An upright post stands on the carriage of a wafer robot and guides its lift. Screws hold it down, but their clearance holes cannot set its position.

- Two locating elements are needed per robot, 47 mm apart in the joint: 120 a year.
- The carriage is aluminium, 10 mm thick, and the holes must not go through.
- The post is aluminium, 15 mm thick. Its holes may be at most 6 mm deep, including the drill's point.
- The post must lift off for service, and the elements must then stay in the carriage.
- In a crash, the drive can push with 500 N across the joint. Assume that the screws' friction gives no help.

Plain cylindrical pins do this, and standard ones cost less than anything we could turn. I take ISO 2338 pins of 3 x 10.

The crash load sets no hard demand: 500 N over two pins of 7.1 mm² is 35 MPa in shear. The 3 mm diameter also leaves plenty of metal in the 15 mm post.

The length is split unevenly. 5.5 mm is pressed into the carriage, in a hole reamed slightly under size, and 4.5 mm stands out into a hole slightly over size. The longer, tighter end stays put when the post is lifted off. The standing length still fits the post's 6 mm limit with room for a reamed hole and its drill point. Both ends have 0.3 chamfers, to start the press and guide the post on.

The part in OpenSCAD (millimetres):

```openscad
// Post dowel.

$fn = 96;

d = 3;
length = 10;
chamfer = 0.1 * d;

rotate_extrude()
    polygon([
        [0, 0],
        [d / 2 - chamfer, 0],
        [d / 2, chamfer],
        [d / 2, length - chamfer],
        [d / 2 - chamfer, length],
        [0, length]
    ]);
```
